This rod carries the piston's force out of a damper actuator. Positions are from the body's front face, with the rod retracted.

- Two plastic bushes of 12 mm bore guide it; their outer ends are 0.7 mm ahead and 37 mm behind.
- The piston's socket, 12.15 mm, has its seat 142 mm behind. An M5 screw comes through it and enters the rod by 12.3 mm.
- In front, the rod ends 29 mm ahead. An M8 link screws in 14 mm, and up to 3 mm more when adjusted. A jam nut locks it, and the fitter must be able to hold the rod meanwhile.
- When the rear cover is off, a spring pushes the rod rearward with 266 N. It may move back 2 mm at most.

Stroke 76 mm forward; 839 N at worst; 5 N sideways. Damp air, −29 to 82 °C. 4,000 a year.

Two tapped ends and a groove make this a lathe job, so I choose free-cutting steel. It is centreless ground, then nickel plated against damp. It measures 11.94 mm over the plating, which leaves 0.06 mm in the bushes; under 0.01 mm of nickel, that means grinding to 11.92 mm. Length is 171 mm, from piston seat to front end.

The front is tapped M8, 18 mm deep, which covers 14 mm of grip and 3 mm of adjustment. Two flats, 10 mm across, take a spanner. They leave 1 mm of wall outside the thread. The thrust stresses it little: 839 N on the 53 mm² left is 16 MPa. The rear is tapped M5, 15 mm deep.

A groove 3 mm ahead of the body's face takes a circlip. With the cover off, the rod moves back about 1.3 mm and the circlip lands on the front bush. In use the rod only moves forward, so the groove never enters a bush.

The model, in FreeCAD:

```python
"""Push rod. Ground rod, tapped at both ends, with spanner flats behind the jam nut and a groove for the circlip."""

import math

import FreeCAD as App
import Part
from FreeCAD import Vector

PISTON_SCREW_D = 5
ROD_D, ROD_FRONT, ROD_REAR = 11.94, -29, 142
ROD_CHAMFER, ROD_SINK, ROD_AF, ROD_FLAT_L = 0.5, 0.3, 10, 7  # flats hold the rod while the jam nut is turned
ROD_FRONT_TAP, ROD_REAR_TAP = 18, 15  # thread depths
ROD_FRONT_DRILL, ROD_REAR_DRILL, DRILL_ANGLE = (6.8, 22), (4.2, 18), 140  # tap drills and their depths
CIRCLIP_Z, CIRCLIP_GROOVE_D, CIRCLIP_GROOVE_W = -3, 11.5, 1.1  # holds the spring while the cap is off; clear of the bush in use
LINK_D = 8


def profile(corners):
    """A closed outline through (r, z)."""
    points = [Vector(0, r, z) for r, z in corners]
    return Part.Face(Part.makePolygon(points + points[:1]))


def revolved(face):
    """The solid a half section sweeps around the z axis."""
    return face.revolve(Vector(0, 0, 0), Vector(0, 0, 1), 360)


def tapped_hole(face_z, inward, d, thread_depth, drill_d, drill_depth):
    """Half section of a countersunk, drilled and tapped blind hole on the z axis."""
    tip = drill_depth + drill_d / 2 / math.tan(math.radians(DRILL_ANGLE / 2))
    corners = [(0, 0), (d / 2 + ROD_SINK, 0), (d / 2, ROD_SINK), (d / 2, thread_depth), (drill_d / 2, thread_depth),
               (drill_d / 2, drill_depth), (0, tip)]
    return profile([(r, face_z + inward * depth) for r, depth in corners])


# Rod with its end chamfers and circlip groove
rod = revolved(profile([
    (0, ROD_FRONT),
    (ROD_D / 2 - ROD_CHAMFER, ROD_FRONT),
    (ROD_D / 2, ROD_FRONT + ROD_CHAMFER),
    (ROD_D / 2, CIRCLIP_Z),
    (CIRCLIP_GROOVE_D / 2, CIRCLIP_Z),
    (CIRCLIP_GROOVE_D / 2, CIRCLIP_Z + CIRCLIP_GROOVE_W),
    (ROD_D / 2, CIRCLIP_Z + CIRCLIP_GROOVE_W),
    (ROD_D / 2, ROD_REAR - ROD_CHAMFER),
    (ROD_D / 2 - ROD_CHAMFER, ROD_REAR),
    (0, ROD_REAR),
]))

# Spanner flats
for y in (ROD_AF / 2, -ROD_AF / 2 - ROD_D):
    rod = rod.cut(Part.makeBox(ROD_D, ROD_D, ROD_FLAT_L, Vector(-ROD_D / 2, y, ROD_FRONT)))

# Tapped holes
rod = rod.cut(revolved(tapped_hole(ROD_FRONT, 1, LINK_D, ROD_FRONT_TAP, *ROD_FRONT_DRILL)))
rod = rod.cut(revolved(tapped_hole(ROD_REAR, -1, PISTON_SCREW_D, ROD_REAR_TAP, *ROD_REAR_DRILL)))

result = rod
Part.show(result)
```
